Three of these locate a wafer carrier on the moving stage of a load port, so 900 are needed a year. Heights count from the top of the stage's aluminium plate, which is 10 mm thick and has a reamed 8 H7 hole with a 0.6 mm chamfer at each place; the underside must stay clear. Each carrier brings three radial 90° grooves, some in anodised aluminium, whose apex lies 14.5 mm up, and SEMI E57 asks for a pin 12 mm across and 13 mm high. The carrier slides down the groove flanks as it settles. With its weight, the hold-down and an operator's push, one pin can take 180 N downward, at first on a single flank. It works in a clean room, where it may neither rust nor shed particles.

Wear and contact pressure decide here, not bending. If one 45° flank takes all 180 N, the sideways push is also 180 N, 11.9 mm up. On the 8 mm shank that bends to at most 43 MPa, which is little for steel. But anodised grooves are hard and slide on the pin at every loading, so it is 440C, hardened to 57 HRC and passivated.

The same 180 N press the pin with 255 N square to that one groove flank. On a radius of 3.6 mm this makes up to 2300 MPa (Hertz, steel on aluminium). The hardened pin bears it, but 6061-T6 aluminium begins to yield at about 440 MPa of such pressure. A plain aluminium groove will therefore dent, and its anodising can crack and shed particles. No change to the pin cures this: aluminium carriers need stainless inserts in their grooves, hardened to 57 HRC like the pin. Steel on steel, the pressure rises to as much as 3600 MPa, but ball bearings of such hard steel are allowed about 4200 MPa at rest.

The top is two arcs that meet at 45°, exactly where the groove bears: a crown of 3.6 mm radius and a flank of 11.7 mm. They share a tangent there, so the carrier finds no edge to scrape on.

The shank is 8.03 mm, which gives 0.015 to 0.03 mm of press in the H7 hole. It is 9 mm long and ends 1 mm short of the plate's underside, with a tapered lead. The 12 mm shoulder sets the height. A 0.6 mm fillet under it relieves the corner and lies in the hole's chamfer.

The pin is turned with stock left. After hardening the shank and the shoulder's face are ground first, then crown, flank and the 12 mm cylinder below them in one pass while the pin is held by its ground shank. This keeps them concentric and leaves no step where the two arcs meet.

The part in CadQuery (millimetres):

```python
"""Kinematic pin. SEMI E57 pin: two arcs meet where a 90 degree groove bears. Its shank is pressed into the dock plate."""

import math
import cadquery as cq

PIN_D = 12
PIN_H = 13
PIN_SEAT = 8
GROOVE_APEX = 14.5
PIN_SHANK, PIN_FILLET = PIN_SEAT + 0.03, 0.6
DOCK_T = 10

c = math.cos(math.radians(45))
crown = (GROOVE_APEX - PIN_H) / (1 / c - 1)
touch = (crown * c, GROOVE_APEX - crown * c)
flank = (PIN_D / 2 - touch[0]) / (1 - c)
waist = (PIN_D / 2, touch[1] - flank * c)

# halfway along each 45 degree arc
half = math.radians(22.5)
flank_mid = (PIN_D / 2 - flank * (1 - math.cos(half)), waist[1] + flank * math.sin(half))
crown_mid = (crown * math.sin(half), PIN_H - crown * (1 - math.cos(half)))

pin = (
    cq.Workplane("XZ")
    .moveTo(0, PIN_H)
    .lineTo(0, 1 - DOCK_T)
    .lineTo(PIN_SHANK / 2 - 0.3, 1 - DOCK_T)
    .lineTo(PIN_SHANK / 2, 2 - DOCK_T)
    .lineTo(PIN_SHANK / 2, -PIN_FILLET)
    .tangentArcPoint((PIN_FILLET, PIN_FILLET))
    .lineTo(PIN_D / 2, 0)
    .lineTo(*waist)
    .threePointArc(flank_mid, touch)
    .threePointArc(crown_mid, (0, PIN_H))
    .close()
    .revolve(360, (0, 0, 0), (0, 1, 0))
)

result = pin
```
